A drone's camera swings between two printed drums, which hold its pitch motor and its idler bearing. Each drum is open on the outside until its wiring is done. The caps that close them are the widest points of the gimbal, in plain view, and take the knocks.

- Drum: 32 mm outside, 29 mm bore.
- One of the two caps also carries a steel balance washer, 24 mm across and 2 mm thick, glued inside. It shouldn't reach into the drum. Both caps should be the same piece.
- Removable for service, with no screws showing.
- Rain and sun, IP53.
- Low mass, as it rides on a stabilised axis.
- 240 a year.

These caps are round, visible and get knocked, so I turn them from 6061 and anodise them. That needs no tooling and gives a harder face than printed nylon.

The outside is 32 mm, flush with the drum, and 3.5 mm high with a 1 mm chamfer to soften knocks. A spigot 28.6 mm across and 1 mm long centres it in the 29 mm bore, with 0.2 mm all round for sealant. The rim hides that gap from a blade, so for service a thin blade is worked into the seam and prises the cap off, which tears the sealant.

From inside, a 27 mm recess leaves a face of 0.8 mm and a rim 2.5 mm thick, and brings the cap to about 3.5 g. Measured from the drum's mouth the recess is 2.7 mm deep. The 2 mm washer therefore sits wholly within the cap, 0.7 mm clear of the mouth. The other cap has the same recess, empty, so one piece serves both sides.

The model, in build123d:

```python
"""Drum cap."""

from build123d import *

BASE = (Align.CENTER, Align.CENTER, Align.MIN)
HANG = (Align.CENTER, Align.CENTER, Align.MAX)
BOND = 0.4  # on the diameter of a bonded printed seat
DRUM_D = 32
DRUM_BORE = 29
DRUM_CAP_H = 3.5
DRUM_CAP_CHAMFER, DRUM_CAP_SPIGOT, DRUM_CAP_RECESS, DRUM_CAP_SKIN = 1, 1, 27, 0.8

with BuildPart() as cap:
    Cylinder(DRUM_D / 2, DRUM_CAP_H, align=BASE)
    chamfer(cap.edges().group_by(Axis.Z)[-1], DRUM_CAP_CHAMFER)
    Cylinder((DRUM_BORE - BOND) / 2, DRUM_CAP_SPIGOT, align=HANG)
    with Locations((0, 0, DRUM_CAP_H - DRUM_CAP_SKIN)):
        Cylinder(DRUM_CAP_RECESS / 2, 10, align=HANG, mode=Mode.SUBTRACT)

result = cap.part
```
